On a robot's vertical ball screw, a lock nut has to press on the inner ring of a sealed bearing without touching anything else of it. Design the piece between them. The shaft is 10 mm in diameter there. The bearing's inner ring is 15.1 mm across at its face; seal and standing outer ring lie outside that. The nut is M10 x 1, 16 mm across flats, and its set screw sits 2.5 mm from its inner face. A key reaches that screw through a hole 5.5 mm behind the bearing's face, so the two must line up. Everything turns together at up to 3,000 rpm. The nut's preload passes through this piece, and the screw's thrust adds up to 540 N. Closed, dry housing; 400 a year.

The nut is wider than the inner ring, so screwed straight against the bearing it would turn right over the standing seal. A plain collar keeps it away.

Its outside is 14.5 mm, which stays 0.3 mm inside the edge of the inner ring all round. The bore is 10.1 mm and slides over the shaft and its thread. The length follows from the key hole: 5.5 less 2.5 gives 3 mm.

The end faces matter most. If they are not parallel, the nut bends the shaft as it is tightened. Free-cutting steel is strong enough: the face is π/4 x (14.5² − 10.1²) = 85 mm², so 540 N add about 6 MPa. The nut itself presses harder: tightened to 5 N m, it gives about 5 / (0.2 x 0.010) = 2,500 N. Together that is 3,040 N on 85 mm², or 36 MPa, and the drawn bar yields only above 300 MPa.

CAD program (CadQuery, mm):

```python
"""Medium spacer."""

import cadquery as cq

JOURNAL = 10
SPACER_D = 14.5
SPACER_L = 3
SPACER_PLAY = 0.1

bore, outside = (JOURNAL + SPACER_PLAY) / 2, SPACER_D / 2

result = cq.Workplane("XY").circle(outside).circle(bore).extrude(SPACER_L)
```
